In a robot's elbow a hollow shaft spins at up to 6,100 rpm, with cables lying right beside it. This part carries the shaft's rear bearing and keeps the cables off the shaft. The bearing is 17 × 26 × 5 mm, and its outer ring must slide in its seat. It lies inside a 6 mm thick plate with a 29 mm bore, chamfered 0.5 mm at the front, from 0.5 mm ahead of the plate's front face to 4.5 mm behind it. Forward of the plate the shaft is 19 mm thick, growing to 21 mm at 102 mm, where the shielding may end. A cable bundle passes underneath, about 17 mm from the shaft's axis at its nearest. One motor's cables and two air tubes are strapped to the outside. The belt pulls with 72 N, 17 mm behind the bearing. 1,000 a year.

One tube can do both jobs, so bearing seat and cable shield are turned from a single length of 6061 tube. The load is small, and aluminium keeps weight out of the elbow.

The outside is 30 mm, which leaves about 2 mm to the cables that pass below. The bore is 27 mm, so the wall is 1.5 mm and the shaft has 3 mm or more of air all round. The tube reaches 102 mm forward of the plate.

At the rear the outside steps down to 28.94 mm over 6 mm. That spigot is bonded into the plate's bore. The step can't set its depth, because the bore's chamfer opens to 30 mm, as wide as the tube, and leaves it no face to land on. So plate and spigot, both 6 mm long, must stand on a flat block with their rear faces flush while the bond cures, which also holds the tube square. The bearing seat inside it is 26.03 mm, a sliding fit for the outer ring, and ends at a 24 mm lip. The bearing goes in from the front through the wider bore, and a short cone leads it to its seat. The front edge has a 1 mm chamfer outside, in case a loop of the strapped cables slips forward against it.

The part in OpenSCAD (millimetres):

```openscad
// Shaft sleeve.

$fn = 96;

PLAY = 0.03;
J4_OD = 26;    // J4 input bearing
J4_WIDTH = 5;
GLUE_GAP = 0.03;
ELBOW_PLATE = 6;
SLEEVE = [30, 29, 108];  // diameter, spigot diameter, length

END_CHAMFER = 1;
EDGE_CHAMFER = 0.3;

bottom = ELBOW_PLATE - SLEEVE[2];
body_r = SLEEVE[0] / 2;
spigot_r = SLEEVE[1] / 2 - GLUE_GAP;
bore_r = (J4_OD + 1) / 2;
seat_r = (J4_OD + PLAY) / 2;
lip_r = (J4_OD - 2) / 2;

outside = [
    [body_r - END_CHAMFER, bottom],
    [body_r, bottom + END_CHAMFER],
    [body_r, 0],
    [spigot_r, 0],
    [spigot_r, ELBOW_PLATE - EDGE_CHAMFER],
    [spigot_r - EDGE_CHAMFER, ELBOW_PLATE]
];

// from the top down
bore = [
    [lip_r + EDGE_CHAMFER, ELBOW_PLATE],
    [lip_r, ELBOW_PLATE - EDGE_CHAMFER],
    [lip_r, J4_WIDTH],
    [seat_r, J4_WIDTH],
    [seat_r, -1],
    [bore_r, -3],
    [bore_r, bottom + EDGE_CHAMFER],
    [bore_r + EDGE_CHAMFER, bottom]
];

// it seats the J4 input bearing and keeps the harness off the shaft
rotate_extrude()
    polygon(concat(outside, bore));
```
